A technician frees our LC plug with one finger, and this piece passes the push to the latch. It must also keep the latch's rearward end from hooking other cords.

From the plug's nose and axis, in mm: it sits on a neck 3.8 square from 13.6 to 18.4, narrowing 0.5° a side, with top corners R0.4 and bottom corners R1.2. A shoulder at 13.6 and a crimp sleeve at 19.0, 4.0 across, hold it endwise. The 3.0 cord has to pass through it first.

The latch's hook is 2.3 wide, its top 6.55 above the axis, from 12.15 to 13.0. It must go down about 2.7 and takes about 4 N. The port's slot is only sure to admit that 2.3 width. The next plug is 6.25 to the side. Finger force is 20 N at most. V-0 plastic, 1.2 million a year.

One moulding in V-0 polyamide 6 does both jobs, because the arm can flex at its own root and needs no hinge. The mould's halves form the trigger as a side outline, and one pin forms the pocket.

The body is 5.3 mm square, 0.95 mm clear of its neighbour. Its pocket has 0.15 mm of play and the neck's unequal corners, so it fits the neck one way only: with the rear body the right way up, the trigger is over the latch. A 3.2 mm hole passes the cord, yet the 4.0 mm sleeve can't enter it.

The trigger starts at the rear and slopes up and forward, so cords slide over it. It ends at 11.6 mm, which is 1.4 mm ahead of the hook's end. Root and arm are about 0.5 mm thick, and the arm is bowed to spread the bend; I estimate 3 to 4 % strain at full press, to be tested. A belly underneath pushes the hook. The trigger is 2.3 mm wide, like the latch, and has four grooves for grip.

The part in CadQuery (millimetres):

```python
"""Collar."""

import cadquery as cq

FRAME_R = 0.4
LEVER_W = 2.3
DRAFT, PLAY = 0.5, 0.15  # the play is that across a moulded fit
SHOULDER = 13.6
NECK = 3.8
NECK_R = 1.2
NECK_END = 18.4
COLLAR, COLLAR_R, COLLAR_END, COLLAR_EDGE = 5.3, 0.6, 19.0, 0.12
TRIGGER_W = LEVER_W  # it follows the lever into the port's slot
PAD = [(18.85, COLLAR / 2), (18.55, 3.7), (17.6, 4.8), (16.3, 5.65), (14.8, 6.7), (13.6, 7.2), (11.9, 7.25)]
BELLY = [(11.9, 6.65), (12.6, 6.7), (13.15, 6.45), (13.7, 5.65), (14.4, 5.1), (15.3, 5.2), (16.2, 5.1), (17.35, 4.4), (18.15, 3.5), (18.35, COLLAR / 2)]
TRIGGER_TIP = (11.6, 6.95)
GROOVES, GROOVE_R = (0.53, 0.61, 0.68, 0.77), 0.16  # as shares of the pad's length
COLLAR_HOLE = 3.2


def neck(size):
    """The collar's seat. Its lower corners are rounder, so that the collar only fits with its trigger over the latch"""
    square = (
        cq.Sketch()
        .rect(size, size)
        .vertices(">Y")
        .fillet(FRAME_R)
        .reset()
        .vertices("<Y")
        .fillet(NECK_R)
        .reset()
    )
    return (
        cq.Workplane("YZ", origin=(SHOULDER, 0, 0))
        .placeSketch(square)
        .extrude(NECK_END - SHOULDER, taper=DRAFT)
    )


def collar_pocket():
    """The collar's seat on the neck, and the hole that the cord passes through"""
    hole = (
        cq.Workplane("YZ", origin=(SHOULDER, 0, 0))
        .circle(COLLAR_HOLE / 2)
        .extrude(COLLAR_END - SHOULDER)
    )
    return neck(NECK + PLAY).union(hole)


collar = (
    cq.Workplane("YZ", origin=(SHOULDER, 0, 0))
    .rect(COLLAR, COLLAR)
    .extrude(COLLAR_END - SHOULDER)
    .edges("|X")
    .fillet(COLLAR_R)
    .faces("<X or >X")
    .edges()
    .chamfer(COLLAR_EDGE)
)

# Trigger: a thin root, a grooved pad with a belly under it, and a tip over the latch's hook
trigger = (
    cq.Workplane("XZ")
    .moveTo(*PAD[0])
    .spline(PAD[1:], includeCurrent=True)
    .threePointArc(TRIGGER_TIP, BELLY[0])
    .spline(BELLY[1:], includeCurrent=True)
    .close()
    .extrude(TRIGGER_W / 2, both=True)
)
pad = cq.Edge.makeSpline([cq.Vector(x, z, 0) for x, z in PAD])
grooves = (
    cq.Workplane("XZ")
    .pushPoints([pad.positionAt(along).toTuple()[:2] for along in GROOVES])
    .circle(GROOVE_R)
    .extrude(TRIGGER_W, both=True)
)

result = collar.union(trigger.cut(grooves)).cut(collar_pocket())
```
